- Carries the gearmotor and two belt idlers that drive four lifting jacks on a driverless carrier. It is also the front wall of the belts' enclosure.
- Datum: x from the centre line, y rearwards from the vehicle's middle, z up from the shelf it stands on.
- Shelf threads: M8 at x ±62 and ±195, y 370.
- Gearbox, in front: flange face at y 392, axis x 0, z 78.6; spigot 80, four M6 on a 100 circle. With its motor it weighs 6.5 kg, reaches 233 forwards and pulls with 7 N m.
- Idlers, behind: M8 bolts at x ±133, z 77. Each must move 6 down and 26 up.
- Jacks: feet from x ±215 outwards, 10 high; bodies from ±236, up to z 70 and back to y 394; round flanges, 100 across, from ±243, up to z 78 and back to y 400; on these stand upright tubes, 76 across, back to y 388.
- Frame posts start at x ±328 and y 418. The enclosure's lid is at z 139.
- 150 a year.

One plate has to hold shaft and idlers in line, so I make foot and wall from a single piece of 5 mm S235, laser-cut and folded once. The foot is 43 deep and takes the four M8 screws.

The wall grows in steps round the jacks. It is 420 wide up to z 14, 1 mm above the bend and 5 mm clear of the feet. It is 464 wide up to z 74, 4 mm above the feet and 4 mm clear of the bodies. If this step began at z 19, it would leave 9 mm above the feet, and a fingertip could get in to the belt. It is 520 wide up to z 81, 4 mm above the bodies and 3 mm clear of the round flanges. Without this step, a slot 11 mm high beside each flange would let a fingertip in.

Then the wall is 652 wide up to z 137, above the round flanges, and ends 2 mm short of the posts sideways. But the posts stand 21 mm behind it, and through a gap of 21 mm at each end a finger could reach the belt. So an upright strip closes each end, 3 thick, 19 deep and from z 1 to 137. It stops 2 mm short of the post's front, and leaves 6 mm to the round flange. It is welded to the wall's back from z 81 up, where the wall is 652 wide, and hangs free below, 3 mm behind the jack's body.

The gearmotor's 7 N m over 420 × 5²/6 = 1,750 mm³ is 4 MPa, so there is ample room for jolts. The belts pull to both sides and largely cancel.

An 80.4 hole centres the gearbox. The idler bolts sit in upright slots, 9 wide and 32 between end centres, for tensioning and for slackening the belts.

The part in FreeCAD (millimetres):

```python
"""Lift bracket. Carries the lift's gearbox and both idlers, and is the front wall of the belts' box.

Here z is measured from the floor; the top of the shelf is at 159.
"""

import math
import FreeCAD as App
import Part
from FreeCAD import Vector

LOWER_Z = 162
CLEAR = {3: 3.4, 4: 4.5, 5: 5.5, 6: 6.6, 8: 9, 10: 11}  # clearance holes
PAD_X = 293
BUMPER_T = 3
TUBE = 40
SHELF_Z = LOWER_Z - BUMPER_T
GIRDER_X = 368
GEAR_SPIGOT = 80
GEAR_PCD = 100
WORM_OFF = 34
WORM_UP = 35
ROD_X, ROD_Z = PAD_X - WORM_OFF, SHELF_Z + WORM_UP
BELT_PITCH = 5
BELT_TEETH = 136
PULLEY_TEETH = 30
PULLEY_R = BELT_PITCH * PULLEY_TEETH / (2 * math.pi)
BELT_BACK = 1.15
IDLER_D = 40
IDLER_SLOT = (-6, 26)
BELT_BEND = math.radians(11)
IDLER_REACH = PULLEY_R + BELT_BACK + IDLER_D / 2
BELT_C = ((BELT_TEETH - PULLEY_TEETH) * BELT_PITCH + 2 * IDLER_REACH * (math.tan(BELT_BEND) - BELT_BEND)) / (1 + 1 / math.cos(BELT_BEND))
BELT_SLOPE, IDLER_OFF = math.acos(ROD_X / BELT_C), IDLER_REACH / math.cos(BELT_BEND) - BELT_C / 2 * math.tan(BELT_BEND)
LIFT_Y = 392
LIFT_Z = ROD_Z + BELT_C * math.sin(BELT_SLOPE)
IDLER_X, IDLER_Z = ROD_X / 2 + IDLER_OFF * math.sin(BELT_SLOPE), (ROD_Z + LIFT_Z) / 2 + IDLER_OFF * math.cos(BELT_SLOPE)
BRACKET_T, BRACKET_FOOT_Y, BRACKET_SCREWS = 5, 354, [(x, 370) for x in (-195, -62, 62, 195)]
BOX_X = GIRDER_X - TUBE - 2  # the belts' box reaches from post to post
BRACKET_STEPS = [(210, 173), (232, 233), (260, 240), (BOX_X, 296)]  # half width, and the height up to which it holds: round the jack's foot, its body and its round flange
STRIP_T, STRIP_DEEP, STRIP_UP = 3, 19, 1  # closes the box's end between wall and post; its height above the shelf


def ring(diameter, count=4, start=45):
    return [(diameter / 2 * math.cos(a), diameter / 2 * math.sin(a)) for a in (math.radians(start + 360 * k / count) for k in range(count))]


def both(points):
    """The points and their mirror images across the centre line."""
    return [(side * x, y) for side in (1, -1) for x, y in points]


def folded_foot(half, top, radius):
    """Folded sheet of the foot, up to the height top; radius is the inside one."""
    outer = radius + BRACKET_T
    y, z = back - outer, SHELF_Z + outer  # centre of the bend
    c = math.sqrt(0.5)

    def p(py, pz):
        return Vector(-half, py, pz)

    section = Part.Wire([
        Part.LineSegment(p(BRACKET_FOOT_Y, SHELF_Z), p(y, SHELF_Z)).toShape(),
        Part.Arc(p(y, SHELF_Z), p(y + outer * c, z - outer * c), p(back, z)).toShape(),
        Part.LineSegment(p(back, z), p(back, top)).toShape(),
        Part.LineSegment(p(back, top), p(LIFT_Y, top)).toShape(),
        Part.LineSegment(p(LIFT_Y, top), p(LIFT_Y, z)).toShape(),
        Part.Arc(p(LIFT_Y, z), p(y + radius * c, z - radius * c), p(y, SHELF_Z + BRACKET_T)).toShape(),
        Part.LineSegment(p(y, SHELF_Z + BRACKET_T), p(BRACKET_FOOT_Y, SHELF_Z + BRACKET_T)).toShape(),
        Part.LineSegment(p(BRACKET_FOOT_Y, SHELF_Z + BRACKET_T), p(BRACKET_FOOT_Y, SHELF_Z)).toShape(),
    ])
    return Part.Face(section).extrude(Vector(2 * half, 0, 0))


def wall_hole(x, z, radius):
    return Part.makeCylinder(radius, BRACKET_T, Vector(x, LIFT_Y, z), Vector(0, 1, 0))


def wall_slot(x, low, high, radius):
    """Upright slot through the wall; low and high are the centres of its ends."""
    a, b = Vector(x - radius, LIFT_Y, low), Vector(x + radius, LIFT_Y, low)
    c, d = Vector(x + radius, LIFT_Y, high), Vector(x - radius, LIFT_Y, high)
    outline = Part.Wire([
        Part.Arc(a, Vector(x, LIFT_Y, low - radius), b).toShape(),
        Part.LineSegment(b, c).toShape(),
        Part.Arc(c, Vector(x, LIFT_Y, high + radius), d).toShape(),
        Part.LineSegment(d, a).toShape(),
    ])
    return Part.Face(outline).extrude(Vector(0, BRACKET_T, 0))


back, (foot, knee) = LIFT_Y + BRACKET_T, BRACKET_STEPS[0]
bracket = folded_foot(foot, knee, 8)

walls = [
    Part.makeBox(2 * half, BRACKET_T, top - bottom, Vector(-half, LIFT_Y, bottom))
    for (_, bottom), (half, top) in zip(BRACKET_STEPS, BRACKET_STEPS[1:])
]
strips = [  # welded to the wall's widest step
    Part.makeBox(STRIP_T, STRIP_DEEP, BRACKET_STEPS[-1][1] - SHELF_Z - STRIP_UP, Vector(x - STRIP_T / 2, y, SHELF_Z + STRIP_UP))
    for x, y in both([(BOX_X - STRIP_T / 2, back)])
]
bracket = bracket.multiFuse(walls + strips).removeSplitter()

holes = [wall_hole(0, LIFT_Z, GEAR_SPIGOT / 2 + 0.2)]
holes += [wall_hole(x, LIFT_Z + z, CLEAR[6] / 2) for x, z in ring(GEAR_PCD)]
holes += [wall_slot(x, z + IDLER_SLOT[0], z + IDLER_SLOT[1], CLEAR[8] / 2) for x, z in both([(IDLER_X, IDLER_Z)])]
holes += [Part.makeCylinder(CLEAR[8] / 2, BRACKET_T, Vector(x, y, SHELF_Z)) for x, y in BRACKET_SCREWS]

result = bracket.cut(holes).removeSplitter()
Part.show(result)
```
